We need a gear that drives the hollow reducer which rolls a robot's forearm. Measure from the face of the reducer's input flange, backward.

The flange is 56 mm across and has six M4 threads, 11 deep, on a 46 mm circle. A 30 mm tube runs through the middle at another speed and must not touch. The motor's pinion has 34 teeth of module 1.25 and lies 55 mm off the axis; its teeth reach from 9.5 to 21.5 mm. Beyond 23 mm another gear's retaining ring turns.

Torque peaks at about 5 N m, at up to 3,000 rpm, in both directions and with frequent reversals. Play shows up at the tool, so keep it small. It runs in grease in a closed case. 400 a year.

Centre distance and pinion fix the teeth: 2 × 55/1.25 − 34 = 54. The tooth load is 5/0.034 = 150 N, which over a 10 mm face gives about 30 MPa at the root. Wear and accuracy matter more than strength, so it is 42CrMo4, turned, hobbed and gas-nitrided, which needs no quench that would warp it.

The teeth lie from 10.5 to 20.5 mm, so the pinion overlaps them by 1 mm at each side. They are thinned by 0.05 mm to leave a little play.

A 62 mm hub reaches forward, with a recess of 56 mm, 3 deep, that centres the wheel on the flange. Six M4 go in from behind. Their heads are sunk 6.5 mm, so nothing stands out toward the next gear. The bore is 34 mm and leaves 2 mm round the tube.

The part in CadQuery (millimetres):

```python
"""Axis 4 wheel. Z points forward along its axis, and the face of the reducer's input flange lies at z = -11.5."""

import math
import cadquery as cq

LEAD_IN = 0.5
CLEARANCE, COUNTERBORE = 4.5, 8  # M4

MODULE, TEETH = 1.25, 54
BACKLASH = 0.04
INPUT_D, INPUT_Z = 56, -40.5
REDUCER_4_X = 29
WHEEL_4_X = -32
WHEEL_W = 10
WHEEL_4_PCD, WHEEL_4_BOLTS, WHEEL_4_SEAT, WHEEL_4_HUB = 46, 6, -25.5, 62
TUBE_D = 32  # ahead of the reducer; within the wheel the tube is 30
RECESS = 3


def polar(r, angle):
    return r * math.cos(math.radians(angle)), r * math.sin(math.radians(angle))


def flank(module, teeth, r, backlash):
    """Half the angle of a 20 degree involute tooth at radius r, in degrees."""
    pitch = module * teeth / 2

    def involute(radius):
        a = math.acos(min(pitch * math.cos(math.radians(20)) / radius, 1))
        return math.tan(a) - a

    return math.degrees((math.pi * module / 2 - backlash) / (2 * pitch) + involute(pitch) - involute(r))


def tooth_gaps(module, teeth, z0, z1):
    """The gaps between spur teeth, to cut from a blank; a tooth stands on +X."""
    pitch, step = module * teeth / 2, 360 / teeth
    side = [(r, step / 2 - flank(module, teeth, r, BACKLASH * module)) for r in (pitch + 1.1 * module, pitch, pitch - 0.95 * module)]
    foot = (pitch - 1.25 * module, max(side[2][1] - math.degrees(0.33 * module / pitch), 0.05 * step))
    heel = (pitch - 1.17 * module, side[2][1] - math.degrees(0.11 * module / pitch))

    def at(point, way):
        return polar(point[0], step / 2 + way * point[1])

    gap = (
        cq.Workplane("XY", origin=(0, 0, z0))
        .moveTo(*at(side[0], 1))
        .threePointArc(at(side[1], 1), at(side[2], 1))
        .threePointArc(at(heel, 1), at(foot, 1))
        .lineTo(*at(foot, -1))
        .threePointArc(at(heel, -1), at(side[2], -1))
        .threePointArc(at(side[1], -1), at(side[0], -1))
        .close()
        .extrude(z1 - z0)
        .val()
    )
    return cq.Workplane("XY").polarArray(0, 0, 360, teeth).eachpoint(lambda loc: gap.moved(loc))


def tip_d(module, teeth):
    return module * (teeth + 2)


back = WHEEL_4_X
face = REDUCER_4_X + INPUT_Z
shoulder, front = back + WHEEL_W, face + RECESS
tip_r, hub_r = tip_d(MODULE, TEETH) / 2, WHEEL_4_HUB / 2
bore_r, recess_r = (TUBE_D + 2) / 2, INPUT_D / 2

# The outline (radius, z), with every outside corner chamfered
profile = [
    (tip_r - LEAD_IN, back),
    (tip_r, back + LEAD_IN),
    (tip_r, shoulder - LEAD_IN),
    (tip_r - LEAD_IN, shoulder),
    (hub_r, shoulder),
    (hub_r, front - LEAD_IN),
    (hub_r - LEAD_IN, front),
    (recess_r + LEAD_IN, front),
    (recess_r, front - LEAD_IN),
    (recess_r, face),
    (bore_r + LEAD_IN, face),
    (bore_r, face - LEAD_IN),
    (bore_r, back + LEAD_IN),
    (bore_r + LEAD_IN, back),
]

wheel = (
    cq.Workplane("XZ")
    .polyline(profile)
    .close()
    .revolve(360, (0, 0, 0), (0, 1, 0))
    .cut(tooth_gaps(MODULE, TEETH, back, shoulder))
)

# Clearance holes under seats, from the back
wheel = (
    wheel.faces("<Z")
    .workplane(origin=(0, 0, back))
    .polarArray(WHEEL_4_PCD / 2, 0, 360, WHEEL_4_BOLTS)
    .cboreHole(CLEARANCE, COUNTERBORE, WHEEL_4_SEAT - back, face - back)
)

result = wheel
```
